Round the mouth of a centrifuge chamber, one seal has to do two jobs: close the gap to the lid, and hold the loose steel bowl down on its support. Take the deck's upper face as z = 0 and the spin axis as centre.

The deck is 1.5 thick and has a round hole of radius 155. The bowl's flange lies below it with its upper face at z −4, reaches out to radius 162.5, and is supported from radius 159 outward. Its wall is at radius 152 inside.

The shut lid shows a flat face at z 6.5, out to radius 168. While latching, its front sinks about 1 mm further. The whole lid must shut with less than 40 N, and strut and latch need most of that.

A rotor sweeping radius 89 passes through the mouth. The seal is wiped with 70% ethanol and should change without tools. 3,000 a year.

EPDM stands ethanol, and at 40 Shore A it is soft enough to be worked into the deck's hole by hand. A groove 1.5 mm high grips the hole's edge, so there is no glue and no screw. The flange above the deck is 11 mm wide. The one below is only 6 mm, because it has to fold through the hole.

For the lid I use a thin sloping lip, not a solid bead: a bead would have to be crushed all round, while a lip bends. It rises to 8 mm, so the lid's face at 6.5 mm bends it by 1.5 mm and can still sink further. It leans outward, away from the rotor.

A small bead under the lower flange, at radius 159.3 to 160.3, meets the bowl where it is supported. Free, it reaches 0.9 mm below the flange's upper face, and this squeeze holds the bowl down. The inside radius of 152.5 mm leaves the rotor 63.5 mm.

The part in CadQuery (millimetres):

```python
"""Rim gasket. 40 Shore A. The lid bends its lip, and its bead holds the bowl down on its support."""

import cadquery as cq

SHEET = 1.5
DECK = 258
DECK_HOLE_R = 155
LINER_Z = 267
GUIDE_T = 2.5
BOWL_T = 1
BOWL_RIM = 253
RUBBER = 2.5

GASKET_LOW, GASKET_BEAD, GASKET_LIP = BOWL_RIM + BOWL_T - DECK + 0.5, 1.4, LINER_Z - GUIDE_T - DECK + 1.5
GASKET_INSIDE = [(DECK_HOLE_R - RUBBER, RUBBER), (DECK_HOLE_R + 7, GASKET_LIP), (DECK_HOLE_R + 7.5, GASKET_LIP - 1.2)]

r = DECK_HOLE_R

result = (
    cq.Workplane("XZ")
    .polyline([*GASKET_INSIDE, (r + 1.5, RUBBER), (r + 11, 2), (r + 11, 0), (r, 0), (r, -SHEET), (r + 6, -SHEET), (r + 6, GASKET_LOW),
               (r + 5.3, GASKET_LOW - GASKET_BEAD), (r + 4.3, GASKET_LOW - GASKET_BEAD), (r + 3.6, GASKET_LOW), (r - RUBBER, GASKET_LOW)])
    .close()
    .revolve(360, (0, 0, 0), (0, 1, 0))
    .edges(cq.selectors.RadiusNthSelector(0)).edges("<Z").fillet(1)
    .edges(cq.selectors.RadiusNthSelector(-1)).edges(">Z").fillet(1.2)
)
```
